In the thumb drives of a robotic hand the motor lies beside the screw. A plate between the gear case and the main housing ties both axes together. Take the screw's axis as datum, with the motor's axis at y 9.
- Screw: a ground steel journal of 2.99 mm, turning at up to 1,400 rpm, needs support here.
- A thrust bearing, 9 mm across, stands on the plate's housing side with up to 254 N.
- Behind the plate the gear case is hollow: 10 mm wide round each axis, and open between them. Its outline is x ±5.7, y −6.2 to 16.3.
- Gear motor: nose threaded M6 × 0.5, 1.5 mm long, to be held at y 9.
- Four M1.2 screws of the gear case pass at x ±4.4, y 4.5 and −4.7.
- Two sensor ribbons pass the edges: one 2.4 mm wide at x 0, y −5.2 and below, one at x −3 to 0.2, slanting from y 15 at the gear case to y 16.2 at the housing.
- 2,000 a year.

Flat, with many openings: a job for laser-cut sheet. Phosphor bronze lets the screw's journal run in the plate itself, in a 3.02 mm bore, without a bush. That bore is reamed and the motor's M6 × 0.5 thread tapped in one jig, which fixes the 9 mm between the axes and so the gears' mesh.

The thickness is 1.5 mm, the length of the motor's nose, which then ends flush with the plate. It must also bridge the gear case's 10 mm opening. Taken as a central load on a strip 6 mm wide, the thrust makes (254 × 10 / 4) / (6 × 1.5² / 6) = 280 MPa. Hard phosphor bronze sheet bears that, and the real load is more spread out.

The outline is the gear case's. Four 1.3 mm holes pass the case's screws. Notches in both ends, 3 mm and 7.2 mm wide, let the sensor ribbons by without a pinch.

CAD program (build123d, mm):

```python
"""Bearing plate. Backs the push bearing and carries the screw's journal; the gear motor is screwed into it, M6 x 0.5, up to the shoulder."""

from build123d import *

ADD = Mode.ADD
CUT = Mode.SUBTRACT
FREE = 0.03
REDUCER_THREAD, REDUCER_NOSE = 6, {"Finger": 2, "Thumb": 1.5}
BODY_BELLY = -8.1
SNOUT_BELLY = -6.2
SCREW_D = 3
JOURNAL = SCREW_D - 0.01
KEYWAY = 3
KEYWAY_FLOOR = -5.2
TWIN_HALF = 5.7
BEARING_PLATE_T = REDUCER_NOSE["Thumb"]
MODULE = 0.3
TEETH = 30
TWIN_PITCH = MODULE * TEETH
TWIN_TOP = TWIN_PITCH - BODY_BELLY
GEAR_CASE_SCREWS = [(x, y) for x in (-4.4, 4.4) for y in (4.5, -4.7)]


def across(axis, at):
    """The sketch plane square to an axis; it shows (y, z), (x, z) or (x, y)."""
    return {"x": Plane.YZ.offset(at), "y": Plane.XZ.offset(-at), "z": Plane.XY.offset(at)}[axis]


def outline(*corners):
    """A polygon; a third number rounds that corner."""
    with BuildSketch() as sketch:
        Polygon(*[corner[:2] for corner in corners], align=None)
        for a, b, radius in (corner for corner in corners if len(corner) == 3 and corner[2]):
            fillet(sketch.vertices().sort_by_distance((a, b, 0))[0], radius)
    return sketch.sketch


def oblong(a0, a1, b0, b1, radius=0):
    return outline((a0, b0, radius), (a1, b0, radius), (a1, b1, radius), (a0, b1, radius))


def discs(d, *centres):
    with BuildSketch() as sketch:
        with Locations(*(centres or [(0, 0)])):
            Circle(d / 2)
    return sketch.sketch


def prism(sketch, axis, start, end, mode=ADD):
    extrude(across(axis, start) * sketch, end - start, dir=[float(axis == name) for name in "xyz"], mode=mode)


def holes(d, centres, axis, start, end):
    prism(discs(d, *centres), axis, start, end, CUT)


def twin_section(top=TWIN_TOP, bottom=SNOUT_BELLY, inset=0.0):
    return oblong(inset - TWIN_HALF, TWIN_HALF - inset, bottom + inset, top - inset, 1.5 - inset)


BEARING_PLATE_HOLES = [((0, 0), JOURNAL + FREE), ((0, TWIN_PITCH), REDUCER_THREAD)]

with BuildPart() as plate:
    prism(twin_section(TWIN_TOP - 0.8), "z", 0, BEARING_PLATE_T)
    for centre, d in BEARING_PLATE_HOLES:
        holes(d, [centre], "z", 0, BEARING_PLATE_T)
    prism(oblong(-KEYWAY / 2, KEYWAY / 2, -7, KEYWAY_FLOOR + 0.6), "z", 0, BEARING_PLATE_T, CUT)  # notches for the sensors' flex tails
    prism(oblong(-3.6, 3.6, TWIN_PITCH + 5.4, TWIN_TOP), "z", 0, BEARING_PLATE_T, CUT)
    holes(1.3, GEAR_CASE_SCREWS, "z", 0, BEARING_PLATE_T)

result = plate.part
```
